Each leg of a low camping table twists into a socket under the 10 mm wooden top. The leg brings a spigot 18 mm in diameter and 25 mm long, standing on a 25 mm flange. Two opposed lugs, 8 mm wide and 4.5 mm high, reach 12.5 mm from the axis; their lower faces are 18 mm above the flange and tilted 3°. A tooth on each lug reaches 13.4 mm.

A quarter turn must draw the flange tight, and the leg must not work loose. The leg's axis is 35 mm from the table's edge, and folding leaves 30 mm of height under the panel. The socket takes 250 N straight up the leg, or 50 N sideways at a foot 364 mm below the flange. It is fixed with the table's pan-head screws, 3.9 mm × 9.5 mm with a 7.5 mm head. It is used outdoors. Volume is 80,000 a year.

Sideways force governs: 50 N at 390 mm below the wood is 19.5 N·m. Four arms carry screws on a 35 mm radius, set diagonally so they stay inside the table's edge. From the heel to the far pair is 57 mm, so each of those screws pulls about 170 N. Twin 2.3 mm gussets on each arm carry the moment from the bore.

The socket is 26 mm high, 4 mm less than the folded gap. Its bore is 18.2 mm, with a lead-in at the mouth and two entry slots for the lugs. Inside, 3° ramps wedge the lugs and hold by friction. Two upright pawls, 2.9 mm thick, have three notches 10° apart for the teeth: the middle one is the normal seat, and the others take up scatter and wear.

It is moulded in PA6-GF30, with 0.5° draft and the ramps and pawls cored from the panel side.

CAD program (CadQuery, mm):

```python
"""Socket. z = 0 is the underside of the top; the leg's flange meets the mouth at z = -26."""

from math import radians, sqrt, tan
import cadquery as cq

SCREW_HOLE = 4.3
DRAFT = 0.5
SOCKET_H = 26
MOUTH_D = 31
MOUTH_RIM = 2
BOSS_D = 32.4
WALL = 2.3
ARM_L = 35
ARM_W = 15
ARM_T = 4
SCREW_SEAT_D, SCREW_SEAT_T, FLOOR_T, CORE_R = 8.2, 2, 3, 1.2
SPIGOT_D = 18
SPIGOT_L = 25
SPIGOT_PLAY = 0.2
LEDGE = 18
RAMP = 3
LUG_SPAN = 25
LUG_W = 8
LUG_H = 4.5
LUG_PLAY = 1
PAWL_R, PAWL_T, PAWL_W, PAWL_L, PAWL_GAP = 12.5, 2.9, 8, 21, 1.7
TOOTH_R, TOOTH_LEAD, TOOTH_BACK, NOTCHES = 13.4, 30, 45, (-10, 0, 10)
SLIDING_PLAY = 0.3


def drafted(height):
    """What the mould's draft takes off a radius over this height."""
    return height * tan(radians(DRAFT))


def cone(bottom_r, top_r, height, z):
    """An upright cone whose bottom is at z."""
    return cq.Workplane(cq.Solid.makeCone(bottom_r, top_r, height, cq.Vector(0, 0, z)))


def with_turned(part, angle):
    """The part, and the same again turned about the socket's axis."""
    return part.union(part.rotate((0, 0, 0), (0, 0, 1), angle))


def notch():
    """A notch for a lug's tooth: it leads with its gentle flank and holds with its steep one."""
    root = LUG_SPAN / 2 - LUG_PLAY / 4
    lead, back = ((TOOTH_R - root) / tan(radians(flank)) for flank in (TOOTH_LEAD, TOOTH_BACK))
    z, height = LEDGE - LUG_PLAY - SOCKET_H, SOCKET_H - LEDGE
    bottom = cq.Wire.makePolygon(
        [cq.Vector(root, -back, z), cq.Vector(TOOTH_R, 0, z), cq.Vector(root, lead, z)], close=True
    )
    top = bottom.offset2D(height * tan(radians(2 * DRAFT)), "intersection")[0]
    top = top.moved(cq.Location(cq.Vector(0, 0, height)))
    return cq.Workplane(cq.Solid.makeLoft([bottom, top]))


def pawl_rooms():
    """The windows in the socket's wall, between the gussets of two arms, in which the pawls stand."""
    face = (
        cq.Sketch()
        .rect(PAWL_W + 2 * PAWL_GAP, 2 * (PAWL_R + PAWL_T + PAWL_GAP))
        .circle(SPIGOT_D / 2 + WALL - 1.5 * drafted(SOCKET_H), mode="s")
    )
    return cq.Workplane("YX").placeSketch(face).extrude(SOCKET_H - FLOOR_T, taper=DRAFT)


mouth, chamber_r = (0, 0, -SOCKET_H), BOSS_D / 2 - WALL

# half of the inner sleeve, with its ribs, ramp and stop wall
rib_w = LUG_W + 2 * LUG_PLAY + 2 * WALL
sleeve = cq.Sketch().circle(SPIGOT_D / 2 + WALL).rect(rib_w, MOUTH_D).rect(MOUTH_D, rib_w).clean()
rise = MOUTH_D * tan(radians(RAMP))
below_ramp = (
    cq.Workplane("YZ")
    .polyline([
        (-MOUTH_D, -SOCKET_H),
        (MOUTH_D, -SOCKET_H),
        (MOUTH_D, LEDGE - SOCKET_H + rise),
        (-MOUTH_D, LEDGE - SOCKET_H - rise),
    ])
    .close()
    .extrude(MOUTH_D)
)
stop_wall = (
    cq.Workplane("XY", origin=mouth)
    .center(LUG_W / 2 + LUG_PLAY, SPIGOT_D / 2)
    .rect(WALL, chamber_r - SPIGOT_D / 2, centered=False)
    .extrude(LEDGE + LUG_H, taper=DRAFT)
)
ramp = (
    cq.Workplane("XY", origin=mouth)
    .placeSketch(sleeve)
    .extrude(SPIGOT_L, taper=DRAFT)
    .intersect(below_ramp)
    .union(stop_wall)
    .intersect(cq.Workplane("XY", origin=mouth).circle(chamber_r + WALL / 2).extrude(SOCKET_H))
)

# it stands on the floor and bends outward
pawl_edge = sqrt((PAWL_R + PAWL_T) ** 2 - (PAWL_W / 2) ** 2)
pawl = (
    cq.Workplane("XY", origin=(0, 0, FLOOR_T - SOCKET_H))
    .moveTo(PAWL_R, -PAWL_W / 2)
    .lineTo(pawl_edge, -PAWL_W / 2)
    .threePointArc((PAWL_R + PAWL_T, 0), (pawl_edge, PAWL_W / 2))
    .lineTo(PAWL_R, PAWL_W / 2)
    .close()
    .extrude(PAWL_L, taper=DRAFT)
)
for turn in NOTCHES:
    pawl = pawl.cut(notch().rotate((0, 0, 0), (0, 0, 1), turn))

# twin gussets on four arms
gussets = (
    cq.Workplane("YX")
    .rarray(1, ARM_W - WALL, 1, 2)
    .rect(2 * ARM_L, WALL)
    .extrude(SOCKET_H, taper=DRAFT)
)
gusset_h = SOCKET_H - MOUTH_RIM
arms = cq.Workplane("YX").slot2D(2 * ARM_L + ARM_W, ARM_W).extrude(ARM_T, taper=DRAFT)
part = (
    with_turned(gussets, 90)
    .intersect(cone(MOUTH_D / 2 - 0.2, ARM_L + ARM_T, gusset_h, -gusset_h))
    .union(with_turned(arms, 90))
    .copyWorkplane(cq.Workplane("YX", origin=(0, 0, -ARM_T)))
    .polarArray(ARM_L, 0, 360, 4)
    .cboreHole(SCREW_HOLE, SCREW_SEAT_D, ARM_T - SCREW_SEAT_T)
)

chamber_h = SOCKET_H - FLOOR_T
chamber = (
    cone(chamber_r - drafted(SOCKET_H), chamber_r, chamber_h, -chamber_h)
    .faces("<Z")
    .edges()
    .fillet(CORE_R / 2)
)
part = (
    part.union(cone(MOUTH_D / 2, BOSS_D / 2, SOCKET_H, -SOCKET_H))
    .cut(chamber)
    .union(with_turned(ramp, 180))
    .cut(pawl_rooms())
    .union(with_turned(pawl, 180))
)

# entry slots and bore
entry = (
    cq.Sketch()
    .circle(TOOTH_R + SLIDING_PLAY)
    .rect(LUG_W + LUG_PLAY, MOUTH_D, mode="i")
    .circle((SPIGOT_D + SPIGOT_PLAY) / 2)
    .clean()
)
part = part.cut(
    cq.Workplane("XY", origin=mouth).placeSketch(entry).extrude(SOCKET_H, taper=DRAFT)
).cut(cone(SPIGOT_D / 2 + CORE_R, SPIGOT_D / 2, CORE_R, -SOCKET_H))

result = part
```
